On a drone's right wing a thin hollow fin stands above the boom, and this piece joins the two. It lies along y = -390, with x forward and heights from the ground. The fin's root runs from x = -10, z = 301 to x = -253, z = 279 and is about 15 mm thick. The wing's outer surface is curved, at z = 290 by x = -50 and z = 264 by x = -195. Two upright 5 mm pins stand out of it at those places, with their tops at z = 299 and 273. Fin and saddle must come off together, because four screws lie beneath. A hand may push on them with 20 N. The service needs 60 a year, for use in sun and rain.

The top must fit a straight fin root and the underside a curved wing, with a smooth flare between. That shape, hollow and with bosses inside, is easiest to print from nylon powder. The side walls are about 1.6 mm, and the roof under the fin is 1.2 mm.

A tongue, hollowed from its top, rises about 20 mm into the fin, and both of the fin's halves are bonded to it. Below, two bosses drop over the pins. The rear bore is 5.3 mm and locates the fin; the front one is a slot 1 mm longer, so an error in the pins' distance can't jam it. An M3 set screw in a boss on the outboard side bears on the rear pin, 4 mm below its top. Its thread is an M3 insert, 4 mm long, melted into the boss's 4 mm hole. One key frees the fin.

The nose is the saddle's weak spot. One that runs out thin to meet the wing, at x = 30, bears 8 N by my estimate against the hand's 20, and so fails by 12 N. This one therefore ends bluntly at x = 10, where it is about 3 mm high. 20 N on that end gives 200 N mm at x = 0, where the saddle is hollow: about 20 MPa, and the nylon bears 48. Behind x = -10 the fin's root stiffens it. It still needs a test and careful handling.

The model, in FreeCAD:

```python
"""Right fin saddle."""

import math
import FreeCAD as App
import Part
from FreeCAD import Vector

SKIN = 1.0
WALL = 1.2
BOND = 0.08  # glue line
PLAY = 0.15  # each side of a pin in its bore
SEAM = 0.5  # gap over the pins' tops
TALL = 450  # a cut that passes through the whole airframe
UPPER = 1
BOOM_Y, ROOT_Y, TIP_Y = 390, 425, 1022
ROOT_GAP = 0.4
LEADING_X, LEADING_SWEEP = 94, 29  # at the boom
THICKNESS = 0.12  # of the chord, inside the skins
WING = [  # y, trailing edge's x and z, incidence
    (0, -310, 244, 4), (60, -298, 245, 4), (100, -274, 248, 4), (145, -257, 250, 4), (200, -251, 251, 4), (280, -253, 251, 4),
    (360, -260, 251, 4), (425, -274, 251, 3.8), (624, -327, 257, 3.1), (823, -380, 263, 2.4), (1022, -433, 269, 1.7)]
POD = [  # x, height of the middle, half height, half width
    (-390, 225, 0, 0), (-362, 227, 32, 32), (-315, 233, 44, 45), (-250, 242, 55, 61), (-150, 255, 68, 82), (-50, 267, 77, 94),
    (80, 281, 83, 100), (200, 292, 83, 98), (300, 300, 74, 88), (375, 300, 57, 69), (420, 297, 35, 44), (443, 294, 0, 0)]
BLEND = 0.3  # fullness of the fillet between pod and wing
CENTRE_STATIONS = [0, 10, 20, 29, 37, 44, 50, 56, 62, 68, 74, 80, 85, 90, 94, 98, 102, 106, 111, 117, 125, 135, 148, 165, 186, 212, 244, 276, 308, 340, 370, 398, ROOT_Y]
OUTER_STATIONS = [ROOT_Y + ROOT_GAP, 460, 505, 560, 624, 690, 756, 823, 890, 956, TIP_Y]
CHORD_POINTS = 40
SPAR_Z = 265
FIN = [  # leading edge's x and z, trailing edge's x and z, half thickness inside the skins
    (-10, 301, -253, 279, 6.3), (-90, 325, -290, 299, 5.6), (-180, 363, -336, 323, 4.8), (-275, 397, -380, 346, 3.8),
    (-350, 412, -413, 364, 2.8), (-412, 415, -441, 379, 1.8), (-460, 408, -463, 390, 0.7), (-475, 400, -473, 395, 0.1)]
FIN_SADDLE = [(0, -8, -254, 7.6), (7, 30, -256, 8.8), (14, 48, -258, 11.5), (22, 58, -260, 15.5), (32, 62, -262, 21)]  # depth under the fin, nose, tail, half width
SADDLE_NOSE_X = 10  # the nose ends bluntly here, as a thin one would break under a hand
FIN_PIN_XS, FIN_PIN, FIN_SCREW_UNDER = (-50, -195), (5, 20), 4  # the set screw lies so far under the rear pin's top
CLEAR = {2: 2.4, 2.2: 2.6, 3: 3.4, 4: 4.5}


def bisect(places, x):
    """How many of the ascending places lie at or before x."""
    return sum(1 for place in places if place <= x)


def between(rows, x):
    """The row at x, on curves that pass through the given rows and never overshoot them."""
    k = min(max(bisect([row[0] for row in rows], x) - 1, 0), len(rows) - 2)
    step = rows[k + 1][0] - rows[k][0]
    t, row = (x - rows[k][0]) / step, []
    for i in range(1, len(rows[0])):
        rates = [(rows[j + 1][i] - rows[j][i]) / (rows[j + 1][0] - rows[j][0]) for j in (max(k - 1, 0), k, min(k + 1, len(rows) - 2))]
        p, q = (2 * a * b / (a + b) * step if a * b > 0 else 0 for a, b in zip(rates, rates[1:]))
        a, b = rows[k][i], rows[k + 1][i]
        row.append(a + p * t if t < 0 else b + q * (t - 1) if t > 1 else (1 - t) ** 2 * ((1 + 2 * t) * a + t * p) + t * t * ((3 - 2 * t) * b + (t - 1) * q))
    return row


def spaced(start, end, count):
    """Places from start to end that crowd toward both ends."""
    return [start + (end - start) * (1 - math.cos(math.pi * k / count)) / 2 for k in range(count + 1)]


def foil(u):
    """Half thickness of a NACA four-digit section of thickness 1 at the share u of its chord."""
    return 5 * (0.2969 * math.sqrt(u) - 0.126 * u - 0.3516 * u ** 2 + 0.2843 * u ** 3 - 0.1036 * u ** 4)


def chord(y):
    """Leading and trailing edge's x, the trailing edge's z and the chord's slope."""
    tail, z, incidence = between(WING, abs(y))
    nose = LEADING_X - (math.hypot(y, 8) - BOOM_Y) * math.tan(math.radians(LEADING_SWEEP))
    return nose, tail, z, math.tan(math.radians(incidence))


POD_SQUARES = [(x, z, high ** 2, wide ** 2) for x, z, high, wide in POD]


def airframe(x, y):
    """Middle height and squared half depth of the room inside the skins; the square is negative outside the plan.
    The reflexed wing and the elliptical pod flow into each other by a soft maximum of their squares."""
    nose, tail, z, slope = chord(y)
    length = nose - tail
    u = (nose - x) / length
    if u < 0:
        wing = 2.2 * THICKNESS ** 2 * length * (nose - x) - (x - nose) ** 2 / 2
    elif u > 1:
        wing = -(tail - x) ** 2 / 2
    else:
        wing = (THICKNESS * length * foil(u) * (1 - 0.35 * u * u)) ** 2
    middle, high, wide = between(POD_SQUARES, x)
    pod = high - y * y * (high / wide if wide > 1 else 0.6)
    soft, larger = BLEND * max(high, 0) + 60, max(pod, wing)
    of_pod, of_wing = math.exp((pod - larger) / soft), math.exp((wing - larger) / soft)
    square = larger + soft * math.log(of_pod + of_wing)
    camber = (0.34 - 0.42 * min(max(u, 0), 1)) * math.sqrt(max(square, 0))
    return (of_pod * middle + of_wing * (z + slope * (x - tail) + camber)) / (of_pod + of_wing), square


def inner_z(x, y, side):
    """Height of the inside of the upper or lower skin."""
    middle, square = airframe(x, y)
    return middle + side * (math.sqrt(max(square, 0)) + BOND / 4)


def last_inside(inside, near, far):
    for _ in range(36):
        half = (near + far) / 2
        near, far = (half, far) if inside(half) else (near, half)
    return near


def inner_line(y, side):
    ends = [last_inside(lambda x: airframe(x, y)[1] > 1e-9, sum(chord(y)[:2]) / 2, far) for far in (POD[-1][0] + 20, WING[-1][1] - 60)]
    return [Vector(x, y, inner_z(x, y, side)) for x in spaced(*ends, CHORD_POINTS)]


def skin_line(y, side, out):
    """Points from the leading to the trailing edge at station y, on the surface that lies out beyond the skin's inside."""
    line, beside, other = inner_line(abs(y), side), inner_line(abs(y) + 0.2, side), inner_line(abs(y), -side)
    points = []
    for k, point in enumerate(line):
        along = line[min(k + 1, CHORD_POINTS)] - (line[k - 1] if k else other[1])
        normal = along.cross(beside[k] - point).normalize() * -side
        reach = out / (normal.x ** 2 + normal.z ** 2)
        points.append(Vector(point.x + normal.x * reach, y, point.z + normal.z * reach))
    return points


def spline(points):
    """A cubic curve through evenly timed points, whose end tangents are the first and the last step."""
    start, end, last = points[1] - points[0], points[-1] - points[-2], len(points) - 1
    sums = [point * 6 for point in points]
    sums[0] = sums[0] + start * 2
    sums[-1] = sums[-1] - end * 2
    ratios, inner = [0.5], [sums[0] * 0.25]
    for k in range(1, last + 1):
        before = 2 if k == last else 1
        ratio = 1 / (4 - before * ratios[-1])
        inner.append((sums[k] - inner[-1] * before) * ratio)
        ratios.append(ratio)
    for k in range(last - 1, -1, -1):
        inner[k] = inner[k] - inner[k + 1] * ratios[k]
    poles = [points[0], points[0] + start * (1 / 3), *inner[1:-1], points[-1] - end * (1 / 3), points[-1]]
    curve = Part.BSplineCurve()
    curve.buildFromPolesMultsKnots(poles, [4] + [1] * (last - 1) + [4], [float(k) for k in range(last + 1)], False, 3)
    return curve.toShape()


def lines(*points):
    return [Part.LineSegment(a, b).toShape() for a, b in zip(points, points[1:])]


def band(one, other):
    """The closed outline between two rows of points."""
    return Part.Wire([spline(one), *lines(one[-1], other[-1]), spline(other[::-1]), *lines(other[0], one[0])])


def loft(sections):
    return Part.makeLoft(sections, True, False, False, 8)


def stations(start, end):
    """The stations that cover the span from start to end."""
    every = [-y for y in CENTRE_STATIONS[:0:-1]] + CENTRE_STATIONS + OUTER_STATIONS[1:] + [TIP_Y + 60]
    return tuple(every[max(bisect(every, start) - 2, 0):bisect(every, end) + 2])


def behind(ys, side, out):
    """All that lies on the airframe's side of an offset of the upper or lower surface."""
    sections, far = [], SPAR_Z - side * 160
    for y in ys:
        line = skin_line(y, side, out)
        nose, tail = line[0] + Vector(40, 0, 0), line[-1] - Vector(40, 0, 0)
        sections.append(Part.Wire([spline(line), *lines(line[-1], tail, Vector(tail.x, y, far), Vector(nose.x, y, far), nose, line[0])]))
    return loft(sections)


def block(x0, x1, y0, y1, z0, z1):
    return Part.makeBox(abs(x1 - x0), abs(y1 - y0), abs(z1 - z0), Vector(min(x0, x1), min(y0, y1), min(z0, z1)))


FIN_PIN_ZS = [round(inner_z(x, BOOM_Y, UPPER)) - FIN_PIN[1] / 2 for x in FIN_PIN_XS]
FIN_SCREW = Vector(FIN_PIN_XS[1], BOOM_Y + FIN_PIN[0] / 2, FIN_PIN_ZS[1] + FIN_PIN[1] - FIN_SCREW_UNDER)


def fin_line(k, lift=0):
    """Points across the inside of a fin's half, at row k of FIN or between two rows."""
    x0, z0, x1, z1, half = between([(i, *row) for i, row in enumerate(FIN)], k)
    return [Vector(x0 + (x1 - x0) * u, z0 + (z1 - z0) * u, lift + half * 4 * u * (1 - u) * (1.3 - 0.6 * u)) for u in (i / 8 for i in range(9))]


FIN_ROOT_WAY = Vector(FIN[0][0] - FIN[0][2], 0, FIN[0][1] - FIN[0][3]).normalize()


def saddle_section(depth, inset=0):
    nose, tail, half = between(FIN_SADDLE, depth)
    height = lambda x: FIN[0][1] + (x - FIN[0][0]) * FIN_ROOT_WAY.z / FIN_ROOT_WAY.x - depth - BOND
    xs = spaced(nose - 8 * inset, tail + 14 * inset, 12)
    widths = [1.1 + (half - 1.1 - inset) * 4 * u * (1 - u) * (1.3 - 0.6 * u) for u in spaced(0, 1, 12)]
    return band(*([Vector(x, BOOM_Y + way * wide, height(x)) for x, wide in zip(xs, widths)] for way in (1, -1)))


def slot(x, y, z, apart, width, height):
    """A slot along x that stands on z."""
    half, r = apart / 2, width / 2
    a, b = Vector(x - half, y - r, z), Vector(x + half, y - r, z)
    c, d = Vector(x + half, y + r, z), Vector(x - half, y + r, z)
    outline = Part.Wire([
        Part.LineSegment(a, b).toShape(),
        Part.Arc(b, Vector(x + half + r, y, z), c).toShape(),
        Part.LineSegment(c, d).toShape(),
        Part.Arc(d, Vector(x - half - r, y, z), a).toShape()])
    return Part.Face(outline).extrude(Vector(0, 0, height))


def make_left_fin_saddle():
    depths = [row[0] for row in FIN_SADDLE]

    # bonded between the fin's halves
    tongue = loft([band(line, [Vector(p.x, p.y, -p.z) for p in line]) for line in (fin_line(k, -BOND)[1:-1] for k in (-0.3, 0, 0.5, 1))])
    corners = [(-80, 293.5), (-190, 283.5), (-212, 303), (-102, 313), (-80, 293.5)]
    outline = Part.makePolygon([Vector(x, y, -10) for x, y in corners])
    tongue = tongue.common(Part.Face(outline).extrude(Vector(0, 0, 20)))
    tongue = tongue.cut(block(-230, -60, 297, 330, -2.5, 2.5))
    tongue = tongue.rotated(Vector(0, 0, 0), Vector(1, 0, 0), 90).translated(Vector(0, BOOM_Y, 0))

    bosses = []
    for x in FIN_PIN_XS:
        top = FIN[0][1] + (x - FIN[0][0]) * FIN_ROOT_WAY.z / FIN_ROOT_WAY.x - 1
        bosses.append(Part.makeCylinder(4.2, 30, Vector(x, BOOM_Y, top - 30)))
    bosses.append(Part.makeCylinder(4, 5.5, FIN_SCREW, Vector(0, 1, 0)))

    saddle = loft([saddle_section(depth) for depth in depths])
    hollow = loft([saddle_section(depth, WALL * 1.3) for depth in (WALL, *depths[1:-1], depths[-1] + 1)])
    saddle = saddle.cut(hollow.common(block(-250, 8, 0, TIP_Y, 0, TALL)))
    for boss in bosses:
        saddle = saddle.fuse(boss)
    saddle = saddle.fuse(tongue).removeSplitter()
    saddle = saddle.cut(behind(stations(BOOM_Y - 22, BOOM_Y + 22), UPPER, SKIN + BOND))
    saddle = saddle.cut(block(SADDLE_NOSE_X, 100, 0, TIP_Y, 0, TALL))

    (front, rear), bore = [Vector(x, BOOM_Y, z + FIN_PIN[1] + SEAM - 30) for x, z in zip(FIN_PIN_XS, FIN_PIN_ZS)], FIN_PIN[0] + 2 * PLAY
    saddle = saddle.cut(Part.makeCylinder(bore / 2, 30, rear))
    saddle = saddle.cut(slot(front.x, front.y, front.z, 1, bore, 30))  # a slot takes up the error in the pins' distance
    saddle = saddle.cut(Part.makeCylinder(CLEAR[3] / 2, 4, FIN_SCREW - Vector(0, 2, 0), Vector(0, 1, 0)))
    saddle = saddle.cut(Part.makeCylinder(2, 20, FIN_SCREW + Vector(0, 1, 0), Vector(0, 1, 0)))
    return saddle.removeSplitter()


part = make_left_fin_saddle()

result = part.mirror(Vector(0, 0, 0), Vector(0, 1, 0))
Part.show(result)
```
